Holds a cylindrical battery forward against its foam buffer, inside a leg of a rescue buoy.

- Datum: the motor mount's dry face, on the leg's axis. That face is flat out to 75.5 mm diameter.
- The battery, 77 mm in diameter, begins 74 mm ahead of it.
- Both lie in a tube of 78 mm bore.
- A speed controller stands on the mount in between: 52 x 30 x 24 mm, centred 9 mm off the axis, with rounded ears that reach 35.8 mm from the axis. Its plugs, leads and the battery's pull strap need the rest of the room.
- Load along the axis: the buffer's push, under 630 N, and another 1.6 kN from the battery if the buoy lands tail first.
- It comes out by hand whenever the battery is changed.
- Dry, up to about 60 °C. 1,600 a year.

Everything between mount and battery must stay free for the controller and its leads, so the load goes round the outside. A plain ring does that, and it can be sawn from extruded ABS tube with no mould to pay for. ABS also insulates beside the supply leads.

The ring is 77 mm outside, which leaves 0.5 mm all round in the tube, and 74 mm long, the full distance to the battery. Its 1.5 mm wall gives a 74 mm bore. The controller's ears reach 35.8 mm from the axis and clear it by 1.2 mm.

The mount's flat ends at 75.5 mm diameter, so only the inner 0.75 mm of the wall bears there, about 176 mm². At 2.2 kN in all that is 13 MPa, which ABS bears. With square ends, the ring fits either way round.

The part in FreeCAD (millimetres):

```python
"""Battery spacer. Stands on the motor mount, round the speed controller, and presses the battery into its buffer."""

import FreeCAD as App
import Part
from FreeCAD import Vector

LEG_END_X = 230  # the leg's end face, where the motor mount seats, measured forward from the jet nozzle's exit
PILOT_L = 6
MOUNT_TOP = LEG_END_X + PILOT_L
BATTERY_X = 310
BATTERY_D = 77
SPACER_WALL = 1.5
bore = BATTERY_D - 2 * SPACER_WALL
outside = BATTERY_D
width = BATTERY_X - MOUNT_TOP

part = Part.makeCylinder(outside / 2, width)
part = part.cut(Part.makeCylinder(bore / 2, width))

result = part
Part.show(result)
```
